This hub takes torque from a drive tube to a ring bevel gear inside a hollow robot wrist, with one hub turning inside it and another around it. Distances are measured back from the point where the two wrist axes cross.

- Drive tube: internal involute spline, module 1, 90 teeth, 25°, open end at 100 mm.
- Bevel gear: 114 mm bore, its shim seat at 44 mm. Two keys 5 × 3 × 12 drive it, and two M4 set screws at 54 mm keep it on.
- Outer hub: bearing 110 × 126 × 8 at 64 to 72 mm; its seal rubs on a 95 mm diameter at 81 mm.
- Inner hub: bearing 90 × 106 × 8 at 47 to 55 mm, and a ground 80 mm track from 68 to 88 mm. A 2.62 mm X-ring must seal there. Its tail behind is 77 mm across, and a drive tube of 80 mm outside diameter sits over that tail, with its open end at 94 mm.

Torque is 60 N m rated, 181 peak, reversing. The gear and both bearings run in grease, which the two seals keep from the tubes behind. Build rate: 150 a year, one each.

Nearly every surface is round and about one axis, so the hub is turned from C45 tube. C45 also lets the 95 mm seal track be hardened, and the track is then ground together with the bearing seats.

The rear 22 mm carries the hobbed spline. A neck of 87.4 mm in front of it lets the hob run out. Over the 82 mm bore this leaves 2.7 mm of wall, where the peak torque causes only about 6 MPa of shear. A cone at the tip leads the teeth into the tube.

Outside, the diameters rise toward the gear: 92, 95, 110 and 114 mm. The outer bearing therefore slides on from behind and stops at the 114 mm step. Inside, a 106 mm seat with a 101 mm shoulder holds the inner bearing, and a groove at 78 mm holds the X-ring.

The gear seat has two shallow keyseats, 1.9 mm deep, because the inner bearing lies directly beneath. A groove at 54 mm receives the set screws, so the gear can come off again.

CAD program (CadQuery, mm):

```python
"""Bend hub. The wrist axes cross at z = 0, and the hub lies behind that point, at negative z."""

from math import acos, cos, degrees, pi, radians, sin, tan
import cadquery as cq

LEAD_IN = 0.5  # chamfer at each seat and shoulder
PLAY = 0.04
SNUG = 0.02


def polar(r, angle):
    return (r * cos(radians(angle)), r * sin(radians(angle)))


PRESSURE_ANGLE = 25


def involute(r, pitch_r, angle=PRESSURE_ANGLE):
    """How far, in radians, a flank has wound from the pitch circle to the radius r."""
    roll = [acos(min(pitch_r * cos(radians(angle)) / q, 1)) for q in (r, pitch_r)]
    return tan(roll[0]) - roll[0] - tan(roll[1]) + roll[1]


GROOVE_WIDTH = 3.2
GROOVE_DEPTH = 2.35
TAIL_END = -128

# Splined end
MODULE, COUNT = 1, 90
TIP = MODULE * (COUNT + 2)
ROOT = MODULE * (COUNT - 2.5)
SPLINE_END = TAIL_END + 22

TWIST_HUB_SEAL, BEND_HUB_SEAL, HUB_TRACKS_AT = (80, -78), (95, -81), -88  # named after the hub that they run on

BEVEL_BACK = 44
BEVEL_SEAT = 114
KEY_WIDTH, KEY_LENGTH, KEY_SEAT = 5, 12, 1.9  # DIN 6885-3 keys
GEAR_KEYS_AT = BEVEL_BACK + 1.5
GEAR_GROOVE_WIDTH = 4.4
OUTER_GROOVE = (BEVEL_SEAT - 1, 54)

seat = BEVEL_SEAT - PLAY
shoulder = 110 + SNUG
gear_bore = 106 - SNUG
seal_bore, seal_z = TWIST_HUB_SEAL[0] + 0.4, TWIST_HUB_SEAL[1]
seal_floor = TWIST_HUB_SEAL[0] + 2 * GROOVE_DEPTH
groove_floor, groove_z = OUTER_GROOVE[0], -OUTER_GROOVE[1]

# The half section as (diameter, z), with a lead-in on every square edge
outside = [
    (TIP - 3, TAIL_END),
    (TIP, TAIL_END + 2.5),
    # The hob runs out in this neck
    (TIP, SPLINE_END),
    (ROOT - 0.1, SPLINE_END),
    (ROOT - 0.1, HUB_TRACKS_AT - 5),
    (TIP, HUB_TRACKS_AT - 5),
    (TIP, HUB_TRACKS_AT - 4),
    (BEND_HUB_SEAL[0], HUB_TRACKS_AT),
    (BEND_HUB_SEAL[0], -74),
    (shoulder - 2 * LEAD_IN, -74),
    (shoulder, -74 + LEAD_IN),
    (shoulder, -64),
    (seat - 2 * LEAD_IN, -64),
    (seat, -64 + LEAD_IN),
    (seat, groove_z - GEAR_GROOVE_WIDTH / 2),
    (groove_floor, groove_z - GEAR_GROOVE_WIDTH / 2),
    (groove_floor, groove_z + GEAR_GROOVE_WIDTH / 2),
    (seat, groove_z + GEAR_GROOVE_WIDTH / 2),
    (seat, -BEVEL_BACK - LEAD_IN),
    (seat - 2 * LEAD_IN, -BEVEL_BACK),
]
inside = [
    (gear_bore + 2 * LEAD_IN, -BEVEL_BACK),
    (gear_bore, -BEVEL_BACK - LEAD_IN),
    (gear_bore, -55),
    (101 + 2 * LEAD_IN, -55),
    (101, -55 - LEAD_IN),
    (101, -69),
    (seal_bore + 2 * LEAD_IN, -69),
    (seal_bore, -69 - LEAD_IN),
    (seal_bore, seal_z + GROOVE_WIDTH / 2),
    (seal_floor, seal_z + GROOVE_WIDTH / 2),
    (seal_floor, seal_z - GROOVE_WIDTH / 2),
    (seal_bore, seal_z - GROOVE_WIDTH / 2),
    (seal_bore, -90),
    (82, -92),
    (82, TAIL_END + LEAD_IN),
    (82 + 2 * LEAD_IN, TAIL_END),
]

hub = (
    cq.Workplane("XZ")
    .polyline([(d / 2, z) for d, z in outside + inside])
    .close()
    .revolve(360, (0, 0, 0), (0, 1, 0))
)

# Hobbed involute teeth about Z, one of them on +X
r = MODULE * COUNT / 2
radii = [ROOT / 2, r, TIP / 2 + 0.2]
halves = [degrees((pi * MODULE / 2 + PLAY) / (2 * r) + involute(q, r)) for q in radii]
left, right = ([polar(q, way * a) for q, a in zip(radii, halves)] for way in (1, -1))
gap = (
    cq.Workplane("XY", origin=(0, 0, TAIL_END))
    .moveTo(*left[0])
    .threePointArc(left[1], left[2])
    .lineTo(*right[2])
    .threePointArc(right[1], right[0])
    .threePointArc((ROOT / 2, 0), left[0])
    .close()
    .extrude(SPLINE_END - TAIL_END + 1)  # ends in the neck
)
gaps = [gap.rotate((0, 0, 0), (0, 0, 1), 360 * (k + 0.5) / COUNT).val() for k in range(COUNT)]
hub = hub.cut(cq.Workplane(obj=cq.Compound.makeCompound(gaps)))

# Key seats, on +Y and -Y
key_seat = (
    cq.Workplane("XZ", origin=(0, seat / 2 - KEY_SEAT, 0))
    .center(0, -GEAR_KEYS_AT - KEY_LENGTH / 2)
    .slot2D(KEY_LENGTH - SNUG, KEY_WIDTH - SNUG, 90)
    .extrude(-KEY_SEAT - 1)
)
hub = hub.cut(key_seat).cut(key_seat.rotate((0, 0, 0), (0, 0, 1), 180))

result = hub
```
